Connect a robot's upper arm tube to its shoulder joint. Distances run from the joint's socket face, along the tube.

- Socket: 172 mm bore, 16 mm deep, in a housing 188 mm outside, cut back to 186 mm there for a rubber band over the screws. Eighteen countersunk M6 × 16 screws come in radially, 8 mm below the face, from 10° in 20° steps. An 8 mm pin at 0° sets the angle; it has 0.1 mm of play in the housing and must be held here.
- Tube: drawn 6061-T6, 122 mm outside, 3 mm wall, bore as drawn, starting 40 mm from the face. Two 6 mm cross holes lie 25 mm from its end, at 0° and 180°.
- Two 5 mm power leads and a 3 mm bus lead run through the middle.
- Bending and twist up to 1534 N m each, reversing, and up to 2400 N m each when the joints' brakes (15 N m, through 160:1) shut at speed.
- The joint must come off the arm on site; the tube need not.
- 100 a year, indoors.

The joint must come off but the tube may stay, so one end is screwed and the other bonded. Welding would soften the T6 tube where it is most stressed. The part is round, so it is turned from 6061 hollow bar and drilled in a jig.

The spigot is 171.9 mm, with a 10 mm wall that gives each M6 up to nine turns of thread. It seats on its shoulder and stops 0.3 mm short of the socket's floor, so only one face decides the alignment. The pin's hole is 0.02 mm tight, which keeps the pin here.

The body then narrows from 188 to 124 mm before the tube begins. The tube's seat is 115.6 mm, leaving 0.2 mm for glue in the drawn bore, and 50 mm long. Bending at 1534 N m shears the glue with 1534 000 / (π × 57.8² × 50) = 2.9 MPa, and the same twist with half of that, crosswise: √(2.9² + 1.5²) = 3.3 MPa together. When the brakes shut at speed it is 2400 / 1534 times as much, 5.1 MPa, which a structural epoxy of 15 MPa holds. Two 6 mm cross pins set the angle while it cures. If it fails they can't be trusted to hold the arm: 1534 N m, whether it twists the tube or tips it on its edge, would press them into the tube's 3 mm wall with 1534 000 / (2 × 59.5 × 6 × 3) = 716 MPa, and 6061-T6 gives way at about 390, which is reached at 835 N m. An arm whose tube has shifted on its seat must be stopped and propped, and its link replaced. The 107.6 mm bore passes the leads.

The part in FreeCAD (millimetres):

```python
"""Shoulder flange."""

import FreeCAD as App
import Part
from FreeCAD import Vector
import math

LEAD = 0.5  # lead-in chamfers
WIDE_SLIP = 0.05
SPIGOT_RELIEF = 0.3  # a tube flange seats on its shoulder, and its spigot ends so far short of the socket's floor
PIN_GRIP = 0.02
BOND = 0.2

r = 95  # barrel radius
socket_r = 86  # bore that takes the next output flange
socket = 16  # its depth
radial = (6, 16, 18)  # size, length and number of the countersunk screws round it, which carry torque and bending
dowel = (8, 16, 5)  # size, length and draw thread of the one pin that clocks it
neck_r = r - 1

UPPER_D = 122
TUBE_WALL, TUBE_SEAT, SEAT_WALL, CROSS_PIN = 3, 50, 4, (6, 8)  # the tube is bonded on its spigot and pinned flush
SHOULDER_FLARE = 40


def section(points):
    """Half section (radius, z) of a round piece."""
    corners = [Vector(x, 0, z) for x, z in points]
    return Part.Face(Part.makePolygon(corners + corners[:1]))


def holes(shape, places, d, depth):
    """Holes that go inward from each place, given as a point and the way it looks."""
    return shape.cut([Part.makeCylinder(d / 2, depth, origin, way * -1) for origin, way in places])


def radial_places(radius, angles=None):
    """Places round a socket whose mouth is at z = 0, each looking outward."""
    angles = angles or [(k + 0.5) * 360 / radial[2] for k in range(radial[2])]
    ways = [Vector(math.cos(math.radians(a)), math.sin(math.radians(a)), 0) for a in angles]
    return [(way * radius + Vector(0, 0, -socket / 2), way) for way in ways]


def dowel_places(radius):
    return radial_places(radius, [0])


spigot_wall = radial[0] + 4


def spigot_holes(shape):
    """Tapped holes through a spigot's wall, and the reamed one that holds the clocking pin."""
    shape = holes(shape, radial_places(socket_r + 1), radial[0], spigot_wall + 2)
    return holes(shape, dowel_places(socket_r + 1), dowel[0] - PIN_GRIP, spigot_wall + 2)


def spigot_end(z):
    """The end of a spigot at z, from its bore to its outside."""
    inside, outside = socket_r - spigot_wall, socket_r - WIDE_SLIP
    return [(inside, z + LEAD), (inside + LEAD, z), (outside - LEAD, z), (outside, z + LEAD)]


def tube_seat(d, z):
    """The spigot on which a tube is bonded, from its shoulder at z to its bore."""
    seat = d / 2 - TUBE_WALL - BOND
    return [(seat, z), (seat, z + TUBE_SEAT - 1), (seat - 1, z + TUBE_SEAT), (seat - SEAT_WALL, z + TUBE_SEAT)]


def cross_pins(d, z):
    """Two pins in the middle of a seat whose shoulder is at z. They clock the flange while the glue sets, but can't be trusted to hold the arm if the glue should fail."""
    return [(Vector(side * d / 2, 0, z + TUBE_SEAT / 2), Vector(side, 0, 0)) for side in (-1, 1)]


PIN_WAY = TUBE_WALL + BOND + SEAT_WALL + 1


def tube_flange_section(flare):
    inside, tube = socket_r - spigot_wall, UPPER_D / 2
    seat = tube_seat(UPPER_D, flare)
    return [*spigot_end(SPIGOT_RELIEF - socket), (socket_r - WIDE_SLIP, 0), (neck_r - LEAD, 0), (neck_r, LEAD), (neck_r, 4), (neck_r - 2, 6), (neck_r - 5, 6),
            (neck_r - 5, 12), (neck_r - 7, 14), (tube + 9, 16), (tube + 4, 20), (tube + 1.5, 26), (tube + 1, flare), *seat, (seat[-1][0], 12), (seat[-1][0] + 6, 6), (inside - 4, 4), (inside, 0)]


flare = SHOULDER_FLARE

flange = section(tube_flange_section(flare)).revolve(Vector(0, 0, 0), Vector(0, 0, 1), 360)
flange = holes(flange, cross_pins(UPPER_D, flare), CROSS_PIN[0], PIN_WAY)
flange = spigot_holes(flange)

result = flange
Part.show(result)
```
